- One of a pair that carries and guides a 6 kg battery as it slides sideways into a mobile robot by hand.
- Datum: the top of the steel floor and the battery's centre line.
- Battery: 120 mm wide, 261 mm long, edges bevelled 2 mm. Its underside must ride 5 mm above the floor to meet its plug, which floats 1.2 mm each way.
- Floor: 3 mm thick, with three 4.5 mm holes for each runner, 110 mm apart, 66.5 mm from the centre line. The innermost is 30 mm from the battery's plug end, towards the way in.
- The way in is a wall opening 148 mm wide. At the far end, the plug's bracket stands 3 mm beyond the battery.
- Load: 30 N of weight on each, and 60 N sideways in a knock.
- It must slide dry, with dust about. 400 a year.

A dry slide under a heavy pack suggests acetal, which needs no grease and doesn't scrape the battery's case. The section is a plain L, sawn from stock and milled, so 400 a year need no extrusion die.

The ledge is 5 mm thick, which sets the plug's height, and reaches 13.5 mm under the pack. The rib beside it is 12 mm wide and 14 mm high. Its guiding face stands 60.5 mm from the centre line, so the pack has 0.5 mm a side, well inside the plug's 1.2 mm float. The rib's back ends at 72.5 mm and passes the wall opening by 1.5 mm. A 1 mm bevel on the rib's top edge helps the pack down onto the ledge.

At 280 mm the runner is 19 mm longer than the pack, so the hand finds the ledge before the pack is through. Three M4 threads in the rib take screws from below, and nothing stands up in the battery's way. The piece is symmetrical and fits either side.

CAD program (CadQuery, mm):

```python
"""Runner. The battery slides on its ledge; y = 0 is the guiding face."""

import cadquery as cq

RUNNER_L, RUNNER_T, RUNNER_LEDGE, RUNNER_RIB, RUNNER_H, RUNNER_SCREWS = 280, 5, 14, 12, 14, (-110, 0, 110)

runner = (
    cq.Workplane("YZ")
    .polyline([(-RUNNER_LEDGE, 0), (RUNNER_RIB, 0), (RUNNER_RIB, RUNNER_H), (1, RUNNER_H), (0, RUNNER_H - 1), (0, RUNNER_T), (-RUNNER_LEDGE, RUNNER_T)])
    .close()
    .extrude(RUNNER_L / 2, both=True)
)
screw_holes = (
    cq.Workplane("XY")
    .pushPoints([(x, RUNNER_RIB / 2) for x in RUNNER_SCREWS])
    .circle(4 / 2)
    .extrude(RUNNER_H)
)

result = runner.cut(screw_holes)
```
